Flip-chart paper hangs from the top rail of a whiteboard by two of these. Design one; 60,000 are needed a year.

Sizes are from the rail's top edge and mid-plane:

- The rail is 18 mm high and 20 mm thick, with 3 mm rounded edges. The board's steel face lies 6.3 mm in front of the mid-plane, below the rail.
- A pad has 50 sheets, about 5 mm thick, and weighs 20 N over both clips. Its holes are 6 mm or more, 12 mm from its top edge.
- A single A1 sheet must also stay up without holes, which takes about 0.2 N of pressure per clip. A bought rubber pad, 6 mm across and 3 mm thick, touches the paper.
- Hole spacings differ, so the clip moves along the rail by hand. It also comes off by hand to serve the board's other face.
- It must not rattle or lose its pressure through play.

Pad, loose sheet and rail each need a feature, and one ABS moulding can hold all three. A saddle 15 mm wide snaps over the rail with 0.8 mm barbs. Its back jaw is moulded 0.3 mm too close at its lower end, so it springs on the rail and takes up the play.

A 5 mm prong stands 8 mm out of the front and rises 12°, so a pad does not slide off. With 10 N at its tip it bends at about 7 MPa.

A 3.5 mm thick finger starts at the top of the saddle, arches forward over the prong and comes down to the board. The arch leaves about 5.5 mm beyond the prong's tip, enough for 50 sheets. But a pad reaches 12 mm above its holes, so the arch's upper corner (the first of `FINGER_RADII`) has a radius of only 8 mm, which keeps the 5.5 mm open up to the pad's top edge. An 18 mm corner would close in there: when a 6 mm hole is about to go over the tip, it would leave barely 2 mm, and a full pad would be some 3 mm too thick to go on. The finger would carry the rubber pad 0.9 mm into the steel face, and this preload holds a sheet. Its end flares outward so that paper can be pushed up under it.

The section is constant apart from the prong, so the mould opens along the rail.

The model, in CadQuery:

```python
"""Paper clip. A saddle that snaps over the top rail, a prong for a pad, and a finger that arches over both and presses toward the skin.

X runs down from the rail's top edge, Y from its mid-plane toward the back, Z along the rail."""

import math

import cadquery as cq

FINE_DRAFT = 0.75
SKIN_T, CORE_T = 0.3, 12
PANEL_T = CORE_T + 2 * SKIN_T
RAIL_W = 18
RAIL_T = 20
CLIP_W = 15
CLIP_L = 24
CLIP_WALL = 3.5
CLIP_PLAY, CLIP_BARB, CLIP_LEAD, CLIP_GRIP = 0.4, 0.8, 0.8, 0.3  # the saddle's back jaw springs on the rail, so that the finger's preload isn't lost in play
FINGER_RISE, FINGER_OUT, FINGER_KNEE, FINGER_L, FINGER_FLARE, FINGER_RADII = 4.5, 29, 36.5, 59, 5, (8, 14, 4, 3)  # the first corner is tight, to clear a pad's top edge
HEEL_AT, HEEL_D, HEEL_T, HEEL_PRESS = 51, 6, 3, 0.9  # a rubber pad, carried further in than the skin lets it sit, so that the finger presses
HEEL_Y = HEEL_PRESS - HEEL_T - PANEL_T / 2
PRONG_D, PRONG_L, PRONG_AT, PRONG_RISE = 5, 8, 17, 12  # carries a flip-chart pad by a hole of 6 or more


side, heel, flat = RAIL_T / 2, HEEL_Y - CLIP_WALL / 2, HEEL_D / 2 + 2.5
jaw, barb = RAIL_W - 1.6, [(RAIL_W - 0.6, side - CLIP_BARB), (RAIL_W, side - CLIP_BARB), (CLIP_L + 1, side + 1)]  # with a lead-in
pocket = [(x, -y) for x, y in [(0, side), (jaw, side), *barb]]
pocket += [*reversed(barb), (jaw, side - CLIP_GRIP), (0, side + CLIP_PLAY)]

saddle = (
    cq.Sketch()
    .push([((CLIP_L - CLIP_WALL) / 2, 0)])
    .rect(CLIP_L + CLIP_WALL, RAIL_T + 2 * CLIP_WALL)
    .reset()
    .vertices()
    .fillet(CLIP_WALL / 2)
    .reset()
    .polygon([*pocket, pocket[0]], mode="s")
    .reset()
    .vertices(cq.selectors.BoxSelector((-1, -side - 1, -1), (1, side + 1, 1)))
    .fillet(CLIP_WALL / 2)
    .reset()
)

path = [
    cq.Vector(x, y)
    for x, y in [
        (-CLIP_WALL / 2, side + CLIP_WALL / 2), (-FINGER_RISE, -FINGER_OUT), (FINGER_KNEE, -FINGER_OUT),
        (HEEL_AT - flat, heel), (HEEL_AT + flat, heel), (FINGER_L, heel - FINGER_FLARE),
    ]
]
line = cq.Workplane("XY").moveTo(path[0].x, path[0].y)
for before, corner, after, radius in zip(path, path[1:], path[2:], FINGER_RADII):
    back, ahead = (before - corner).normalized(), (after - corner).normalized()
    reach = radius / math.tan(back.getAngle(ahead) / 2)
    start, end = corner + back * reach, corner + ahead * reach
    line = line.lineTo(start.x, start.y).tangentArcPoint((end.x, end.y), relative=False)
finger = line.lineTo(path[-1].x, path[-1].y).offset2D(CLIP_WALL / 2).extrude(CLIP_W / 2, taper=FINE_DRAFT)

lean = math.radians(PRONG_RISE)
prong = (
    cq.Workplane(cq.Plane(
        origin=(PRONG_AT, 1.5 - side - CLIP_WALL, 0),
        xDir=(0, 0, 1),
        normal=(-math.sin(lean), -math.cos(lean), 0),
    ))
    .circle(PRONG_D / 2)
    .extrude(PRONG_L + 1.5)
    .edges("%CIRCLE")
    .chamfer(0.8)
)

clip = (
    cq.Workplane("XY")
    .placeSketch(saddle)
    .extrude(CLIP_W / 2, taper=FINE_DRAFT)
    .union(finger)
    .edges(cq.selectors.NearestToPointSelector((jaw / 2, side, CLIP_W / 2)))
    .chamfer(CLIP_LEAD)  # leads the saddle onto the rail's end
    .mirror("XY", union=True)
    .union(prong)
)

result = clip
```
